- Carries a mobile robot's gearmotor and drive wheel, and slides up and down to follow the floor.
- Datum: the axle, and the gearbox's mounting face. Outboard is toward the wheel.
- Gearbox: 72 mm square flange inboard of that face, 64 mm pilot outboard, four M5 threads on a 58 mm square.
- Guides: two upright 16 mm rods, 66 mm before and behind the axle, 6 mm inboard. Bought flanged bushes run on them: 22 mm outside, 16 mm long with a 3 mm flange. Springs press on the upper flanges, 41 mm above the axle.
- Rubber stops: 102 mm before and behind the axle, in the rods' plane, with faces 37 mm below and 17 mm above it. Travel is 15 mm each way.
- The wheel turns 16 mm outboard. Its inboard side is hollow, 118 mm across and 27 mm deep, and takes the gearbox's nose and the 5 mm heads of its screws. The tyre touches the floor 36 mm outboard, 75 mm below the axle.
- Loads: 255 N upward and 153 N lengthwise at the tyre, 95 N on each stop.
- 400 a year, indoors.

Gearbox pilot and guide bores must stay square to each other, so I mill the carrier from 36 mm 6061 plate. Outline, channel and pilot bore come from one set-up; a jig guides both 22 mm bush bores.

The plate is centred on the rods, which leaves 7 mm of wall beside each bore. An 80 mm channel takes the gearbox flange with 4 mm to spare on each side. Its 12 mm web carries the four screws and stays 4 mm clear of the wheel.

The lugs are 60 mm high, which sets the bushes' centres 50 mm apart. The tyre load acts 42 mm from the rods: 255 × 42/50 = 214 N, or 107 N on each bush. The pull, 108 mm below the upper bushes, adds 153 × 108/50 = 330 N, or 165 N on each lower bush.

Tails 24 mm high reach out to 112 mm. Their faces lie 22 mm below and 2 mm above the axle, 15 mm from each stop. Inner corners are blended at 10 mm.

The part in OpenSCAD (millimetres):

```openscad
/*
Wheel carrier.

The origin lies on the axle, in the plate's outboard face, 12 mm outboard of the gearbox's mounting face.
x runs lengthwise, y up, z inboard.
*/

$fn = 96;
eps = 0.01;

CLEAR_5 = 5.5;  // ISO 273, medium
LEAD_IN = 0.5;
GEARBOX_D = 64;
GEARBOX_FRAME = 72;
GEARBOX_HOLES = 58;
CARRIER_T = 36;
CARRIER_WEB = 12;
CARRIER_H = 76;
CHANNEL_W = 80;
LUG_H = 60;
TAIL_L = 112;
TAIL_H = 24;
CARRIER_BLEND = 10;
CARRIER_ROUND = 3;
GUIDE_Y = 66;
BUSH_D = 22;

top = CARRIER_H / 2;
lug = GUIDE_Y + CARRIER_T / 2;

module carrier_outline() {
    // outer corners
    offset(r = CARRIER_ROUND) offset(delta = -CARRIER_ROUND)
    // inner corners
    offset(r = -CARRIER_BLEND) offset(delta = CARRIER_BLEND)
    union() {
        square([GEARBOX_FRAME + 2, CARRIER_H], center = true);
        translate([-lug, top - LUG_H]) square([2 * lug, LUG_H]);
        translate([-TAIL_L, top - LUG_H]) square([2 * TAIL_L, TAIL_H]);
    }
}

// Cutter for a bore from z = 0 to z = l, with a lead-in at both ends
module bore(d, l) {
    r = d / 2;
    mouth = r + LEAD_IN + eps;
    rotate_extrude()
        polygon([
            [0, -eps], [mouth, -eps], [r, LEAD_IN],
            [r, l - LEAD_IN], [mouth, l + eps], [0, l + eps]
        ]);
}

difference() {
    linear_extrude(CARRIER_T) carrier_outline();

    // channel
    translate([-CHANNEL_W / 2, -CARRIER_H, CARRIER_WEB])
        cube([CHANNEL_W, 2 * CARRIER_H, CARRIER_T]);

    bore(GEARBOX_D, CARRIER_WEB);

    // guide bores
    for (e = [-1, 1])
        translate([e * GUIDE_Y, top - LUG_H, CARRIER_T / 2])
            rotate([-90, 0, 0]) bore(BUSH_D, LUG_H);

    // gearbox screws
    for (x = [-1, 1], y = [-1, 1])
        translate([x * GEARBOX_HOLES / 2, y * GEARBOX_HOLES / 2, -eps])
            cylinder(d = CLEAR_5, h = CARRIER_WEB + 2 * eps);
}
```
